Base of a mains stirrer hotplate, carrying controls, connectors and feet. Datum: centre of its underside; x right, y back, z up; mm.

A 1 mm cover, 244 x 150 x 94 outside, drops over it; M3 screws enter both sides at y ±66.5, z 15 and 79.

Front (x, z): rocker 22.2 x 28.2 (-90, 26.5); potentiometer 8 (-24, 26.5); controller 68.4 square (66.5, 46.5).

Back (x, z): inlet 27.5 x 20 (75, 26), M3 20 either side; flatted M12 fittings (25, 26), (-54, 26); screwdriver access (28.7, 46.5), (104.3, 46.5).

Floor (x, y): M3 for feet (±101, ±61), circuit board (-69 and 21, -61 and -27), plug (-104, -7 and 31); M4 earth (60, 30); 4.8 clip holes (-5, 45), (-68, 45), (-60, -12).

Motor (-41, 0) and controller need air. 3,000 a year.

The controls and connectors sit on three faces, so I fold floor, front and back from one blank of 1 mm DC01 steel. With the cover off, both sides are open for wiring. At 3,000 a year, laser and press brake need no tools of their own; powder coat follows, with the inside of the floor masked 12 mm across round the M4 earth stud, so that the earth lug lies on bare steel.

Front and back carry 14 mm flanges at their ends, which take the cover's side screws, and 7 mm lips along the top, on which the cover rests. The floor widens between the flanges to close the gap there. The chassis is 241.6 mm wide, which leaves 0.2 mm a side inside the cover for bend scatter and powder.

One millimetre of sheet holds only two turns of an M3 thread, so the threaded points get clinched nuts, standoffs or pressed-in studs.

Twenty slots of 30 x 3 mm in the floor, under motor and controller, let air in; twenty more, high in the back, let it out.

The part in FreeCAD (millimetres):

```python
"""Chassis. Floor, front and back in one blank; flanges carry the cover.

Places on the back are as seen from behind, so their x has the opposite sign to the brief's.
"""

import math

import FreeCAD as App
import Part
from FreeCAD import Vector

CASE_W, CASE_D, CASE_H = 244, 150, 94
SHEET, BEND_R = 1, 1
SETBACK = SHEET + BEND_R
COVER_PLAY = 0.2  # a side, for the bends' scatter and the powder
CHASSIS_W, CHASSIS_H = CASE_W - 2 * (SHEET + COVER_PLAY), CASE_H - SHEET
SIDE_FLANGE, TOP_FLANGE, CORNER_GAP = 14, 7, 0.2
FLOOR = (CHASSIS_W - 1, CASE_D - 2 * (SIDE_FLANGE + SETBACK))  # it widens between the flanges
SCREW_INSET, SCREW_HEIGHTS = 8.5, (15, 79)
SIDE_SCREWS = [(s * (CASE_D / 2 - SCREW_INSET), h) for s in (-1, 1) for h in SCREW_HEIGHTS]
CLINCH_HOLE = 4.2
FEET = [(x, y) for x in (-101, 101) for y in (-61, 61)]
ROCKER_AT, ROCKER_HOLE = (-90, 26.5), (22.2, 28.2)  # hole of a 25 x 31 snap-in rocker
KNOB_AT, POT_HOLE = (-24, 26.5), 8
CONTROLLER_AT, CONTROLLER_HOLE = (66.5, 46.5), 68.4  # IEC 61554 cut-out, 72 x 72
INLET_AT, INLET_HOLE, INLET_PITCH = (-75, 26), (27.5, 20), 40  # IEC 60320 C14
INLET_R = 2
FUSE_AT, SOCKET_AT = (-25, 26), (54, 26)
FITTING_D, FITTING_FLAT, FITTING_PLAY = 12, 5.3, 0.25  # M12 fittings, with a flat against turning
EARTH_AT = (60, 30)
EARTH_D = 4
CABLE_CLIPS_AT = [(-5, 45), (-68, 45), (-60, -12)]
CABLE_CLIP_HOLE = 4.8
CONNECTOR_AT = (-104, 12)
CONNECTOR_EARS = [(0, -19), (0, 19)]
VENT_L, VENT_W, VENT_PITCH, VENT_COUNT = 30, 3, 8, 10
FLOOR_VENTS, BACK_VENTS = [(-41, 15), (66, -30)], [(20, 68), (-60, 68)]  # for the motor and for the controller
DRIVER_HOLE = 8  # in the back, in line with the controller's clip screws
BOARD_AT = (KNOB_AT[0], -47)
BOARD_HOLES = [(x, y) for x in (-45, 45) for y in (-14, 20)]
STANDOFFS = [(BOARD_AT[0] + x, BOARD_AT[1] + y) for x, y in BOARD_HOLES]
SLEEVE = 67.6
CLIP_SCREW_X = 4


def rounded(width, height, length, radius):
    """A block along z, with its long corners rounded."""
    block = Part.makeBox(width, height, length, Vector(-width / 2, -height / 2, 0))
    corners = [e for e in block.Edges if abs(e.tangentAt(e.FirstParameter).z) > 0.5]
    return block.makeFillet(radius, corners)


def folded(width, height, length):
    """A sheet that is bent into a closed tube, with rounded corners."""
    outside = rounded(width, height, length, SETBACK)
    inside = rounded(width - 2 * SHEET, height - 2 * SHEET, length, BEND_R)
    return outside.cut(inside)


def hole(at, diameter):
    """A round hole through the sheet."""
    return Part.makeCylinder(diameter / 2, SHEET, Vector(at[0], at[1], -SHEET))


def window(at, width, height):
    """A rectangular hole through the sheet."""
    return Part.makeBox(width, height, SHEET, Vector(at[0] - width / 2, at[1] - height / 2, -SHEET))


def fitting(at, play=0):
    """The section of a panel fitting's neck, or of its hole."""
    r, flat = FITTING_D / 2 + play, FITTING_FLAT + play
    half = math.sqrt(r**2 - flat**2)
    start = Vector(at[0] + flat, at[1] - half, 0)
    end = Vector(at[0] + flat, at[1] + half, 0)
    arc = Part.Arc(start, Vector(at[0] - r, at[1], 0), end)
    return Part.Face(Part.Wire([arc.toShape(), Part.LineSegment(end, start).toShape()]))


def slot(at):
    """One upright vent slot through the sheet."""
    x, y = at
    r, half = VENT_W / 2, (VENT_L - VENT_W) / 2
    a, b = Vector(x + r, y - half, 0), Vector(x + r, y + half, 0)
    c, d = Vector(x - r, y + half, 0), Vector(x - r, y - half, 0)
    outline = [
        Part.LineSegment(a, b),
        Part.Arc(b, Vector(x, y + half + r, 0), c),
        Part.LineSegment(c, d),
        Part.Arc(d, Vector(x, y - half - r, 0), a),
    ]
    return Part.Face(Part.Wire([e.toShape() for e in outline])).extrude(Vector(0, 0, -SHEET))


def vents(places):
    """The centres of the slots, in rows about the given places."""
    return [(x + (i - (VENT_COUNT - 1) / 2) * VENT_PITCH, y) for x, y in places for i in range(VENT_COUNT)]


def pierced(body, openings, placement):
    """The body with openings that are drawn flat and placed on one of its walls."""
    tools = Part.makeCompound(openings)
    tools.Placement = placement
    return body.cut(tools)


lip, flange = CASE_D / 2 - TOP_FLANGE, CASE_D / 2 - SIDE_FLANGE
front = App.Placement(Vector(0, -CASE_D / 2, 0), App.Rotation(Vector(1, 0, 0), 90))
back = App.Placement(Vector(0, CASE_D / 2, 0), App.Rotation(Vector(0, 1, 1), 180))
floor = App.Placement(Vector(0, 0, SHEET), App.Rotation())

# floor, front and back, with the top flanges
tray_l = CHASSIS_W - 2 * (SETBACK + CORNER_GAP)
tray = folded(CASE_D, CHASSIS_H, tray_l)
tray.Placement = App.Placement(Vector(-tray_l / 2, 0, CHASSIS_H / 2), App.Rotation(Vector(1, 1, 1), 120))
tray = tray.cut(
    Part.makeBox(CASE_W, 2 * lip, 2 * SHEET, Vector(-CASE_W / 2, -lip, CHASSIS_H - 1.5 * SHEET))
)

# side flanges
sides_h = CHASSIS_H - 2 * (SETBACK + CORNER_GAP)
sides = folded(CHASSIS_W, CASE_D, sides_h)
sides.translate(Vector(0, 0, SETBACK + CORNER_GAP))
sides = sides.cut(Part.makeBox(CASE_W, 2 * flange, CASE_H, Vector(-CASE_W / 2, -flange, 0)))

sheet = Part.makeBox(FLOOR[0], FLOOR[1], SHEET, Vector(-FLOOR[0] / 2, -FLOOR[1] / 2, 0))
chassis = tray.fuse([sides, sheet]).removeSplitter()

# front openings
openings = [
    window(ROCKER_AT, *ROCKER_HOLE),
    hole(KNOB_AT, POT_HOLE),
    window(CONTROLLER_AT, CONTROLLER_HOLE, CONTROLLER_HOLE),
]
chassis = pierced(chassis, openings, front)

# back openings
inlet = rounded(INLET_HOLE[0], INLET_HOLE[1], SHEET, INLET_R)
inlet.translate(Vector(INLET_AT[0], INLET_AT[1], -SHEET))
openings = [inlet]
for s in (-1, 1):
    openings.append(hole((INLET_AT[0] + s * INLET_PITCH / 2, INLET_AT[1]), CLINCH_HOLE))
    openings.append(hole((-CONTROLLER_AT[0] + s * (SLEEVE / 2 + CLIP_SCREW_X), CONTROLLER_AT[1]), DRIVER_HOLE))
openings += [slot(at) for at in vents(BACK_VENTS)]
for place in (FUSE_AT, SOCKET_AT):
    openings.append(fitting(place, FITTING_PLAY).extrude(Vector(0, 0, -SHEET)))
chassis = pierced(chassis, openings, back)

# floor openings
openings = [hole(at, CLINCH_HOLE) for at in FEET + STANDOFFS]
openings.append(hole(EARTH_AT, EARTH_D))
openings += [hole(at, CABLE_CLIP_HOLE) for at in CABLE_CLIPS_AT]
openings += [hole((CONNECTOR_AT[0] + x, CONNECTOR_AT[1] + y), 3) for x, y in CONNECTOR_EARS]
openings += [slot(at) for at in vents(FLOOR_VENTS)]
chassis = pierced(chassis, openings, floor)

# cover screws, through both sides
for y, z in SIDE_SCREWS:
    chassis = chassis.cut(
        Part.makeCylinder(CLINCH_HOLE / 2, CASE_W, Vector(-CASE_W / 2, y, z), Vector(1, 0, 0))
    )

result = chassis
Part.show(result)
```
